Eight a year are needed for the main suspension joint of a bridge inspection robot. There a 25 mm pin holds the inner ring of a spherical bearing, 28 mm wide, in the middle of a welded aluminium fork. The fork's two lugs are 20 mm thick and bored 36 mm; their inner faces lie 23 mm from the ring's centre, give or take half a millimetre from welding. The pin's nut has to clamp the ring hard, but must not squeeze the lugs together. This part fills the space between pin and lug on each side and passes on up to 11 kN across the pin. Rain and salt reach it.

If the nut pulled on the lugs, it would bend the fork inward until it met the ring, by a different amount on each weldment. A sleeve that reaches from the ring to just beyond the lug takes the clamping instead. The ring ends 14 mm from its centre and the lug's outer face is at 43 mm, so a length of 30 mm ends at 44 mm, 1 mm proud.

I turn it from 316 with a 25 mm bore for the pin. The outside is 35.9 mm: the 0.1 mm of play lets it slide up to the ring wherever the lug ended up, and is then filled with adhesive. The 11 kN press on the lug's bore with 11,000 / (36 × 20) = 15 MPa, which is mild for aluminium. Edges are broken by 0.5 mm.

The part in build123d (millimetres):

```python
"""Lug sleeve. Slid up to the ball and bonded in its lug: the pin clamps steel only, whatever the fork's width.
z runs outward along the pin, from 0 at the ring's face, which is 14 mm from the ring's centre."""

from build123d import *

MAIN_PIN_D = 25
LUG_BORE, LUG_SLEEVE_L = 36, 30


def outline(corners, radius=0):
    """A polygon with rounded corners."""
    with BuildSketch() as flat:
        with BuildLine():
            Polyline(*corners, close=True)
        make_face()
        if radius:
            fillet(flat.vertices(), radius)
    face = flat.sketch.face()
    return face if face.normal_at().Z > 0 else -face


def ring_profile(outside, bore, z0, z1, edge=0.5):
    a, b = bore / 2, outside / 2
    return [(a + edge, z0), (b - edge, z0), (b, z0 + edge), (b, z1 - edge), (b - edge, z1), (a + edge, z1), (a, z1 - edge), (a, z0 + edge)]


LUG_SLEEVE = (LUG_BORE - 0.1, MAIN_PIN_D, 0, LUG_SLEEVE_L)
profile = ring_profile(*LUG_SLEEVE)

with BuildPart() as piece:
    with BuildSketch(Plane.XZ):
        add(outline(profile))
    revolve(axis=Axis.Z)

result = piece.part
```
